A hand lever turns a valve's ball through this piece, with up to 2 N m, while 25 bar of water or air tries to push it out. Heights are from the ball's centre. The 18 mm ball has a slot 3 mm wide with its floor at 6.5 mm. The housing has a 9.4 mm recess up to 10.3 mm, where a 0.5 mm thrust washer bears, and then a 7.4 mm bore up to 16.4 mm, to be sealed by two O-rings, 5.5 x 1. The lever is 2.28 mm thick with its underside at 16.6 mm, has a 7.43 mm hole with flats 4.08 mm apart, which run at right angles to the ball's slot, and is clamped by an M6 nut 6 mm high. The piece must go in upright through an 18.9 mm round opening in the housing's side, and must not escape with the lever off. 200,000 a year.

It is a turned shape with two milled ends, so I make it from C360 brass bar and nickel plate it. A 9.3 mm shoulder under the 7.4 mm bore holds it against 2.5 × 43 = 108 N. It can then enter only from inside, so the total length is 18.2 mm, and the thread ends flush with the nut.

The O-ring grooves are 5.8 mm in diameter and 1.5 mm wide. They squeeze the cord by nearly 20% and leave it room to spread.

The tang is 2.92 mm thick with a flat foot, and still stands 1.0 mm deep in the ball's slot at its ends.

The lever's flats are 4 mm apart. I carry the full 7.35 mm diameter up to 18.7 mm, inside the lever, which makes them 6.2 mm wide; at 2 N m their edges see about 150 MPa with the nut slack. The ledges at their foot take the nut's clamping.

The part in CadQuery (millimetres):

```python
"""Stem."""

import cadquery as cq

SLOT_W = 3
STEM_BORE = 7.4
RECESS_Z = 10.3
THREAD_CHAMFER = 0.6
STEM_TOP, CENTRE_D = 24.9, 1.6
STEM_D = STEM_BORE - 0.05
STEM_THREAD = 6
STEM_FLATS = 4
DRIVE_Z, UNDERCUT_D, UNDERCUT_W = 18.7, 4.6, 1.1  # the full diameter goes up into the lever; the thread begins above it
DRIVE_PLAY = 0.08  # in the lever's hole, and again in the ball's slot
TANG_W, TANG_Z = SLOT_W - DRIVE_PLAY, 6.7
SHOULDER_D = 9.3
SHOULDER_Z = 9.1
WASHER_T = 0.5
STEM_EDGE = 0.15  # spares the O-rings on their way on
GROOVE_D, GROOVE_W, GROOVES_Z = 5.8, 1.5, (12, 14.2)
LEVER_Z = 16.6
WASHER_Z = RECESS_Z - WASHER_T


def about_z(*points):
    """Half section about the stem's axis, from (z, diameter) pairs; the axis closes it."""
    return [(0, points[0][0]), *((d / 2, z) for z, d in points), (0, points[-1][0])]


thread_z = DRIVE_Z + UNDERCUT_W
stem = (
    cq.Workplane("XZ")
    .polyline(about_z((TANG_Z, SHOULDER_D), (WASHER_Z, SHOULDER_D), (WASHER_Z, STEM_D), (DRIVE_Z - STEM_EDGE, STEM_D),
                      (DRIVE_Z, STEM_D - 2 * STEM_EDGE), (DRIVE_Z, UNDERCUT_D), (thread_z, UNDERCUT_D), (thread_z, STEM_THREAD),
                      (STEM_TOP - THREAD_CHAMFER, STEM_THREAD), (STEM_TOP, STEM_THREAD - 2 * THREAD_CHAMFER)))
    .close()
    .revolve(360, (0, 0, 0), (0, 1, 0))
)
grooves = (
    cq.Workplane("XZ")
    .pushPoints([((GROOVE_D + STEM_D) / 2, z) for z in GROOVES_Z])
    .rect(STEM_D, GROOVE_W)
    .revolve(360, (0, 0, 0), (0, 1, 0))
)
centre = (
    cq.Workplane("XZ")
    .polyline([(0, STEM_TOP - CENTRE_D / 2), (CENTRE_D / 2, STEM_TOP), (0, STEM_TOP)])
    .close()
    .revolve(360, (0, 0, 0), (0, 1, 0))
)
stem = stem.cut(grooves).cut(centre)

# Tang for the ball
tang_sides = (
    cq.Workplane("XY", origin=(0, 0, TANG_Z))
    .pushPoints([(side * (TANG_W + SHOULDER_D) / 2, 0) for side in (-1, 1)])
    .rect(SHOULDER_D, 2 * SHOULDER_D)
    .extrude(SHOULDER_Z - TANG_Z)
)
stem = stem.cut(tang_sides)

# Flats for the lever, which is clamped on the ledges at their foot
flats = (
    cq.Workplane("XY", origin=(0, 0, LEVER_Z))
    .pushPoints([(0, side * (STEM_FLATS + STEM_D) / 2) for side in (-1, 1)])
    .rect(2 * STEM_D, STEM_D)
    .extrude(STEM_TOP - LEVER_Z)
)
stem = stem.cut(flats)

result = stem
```
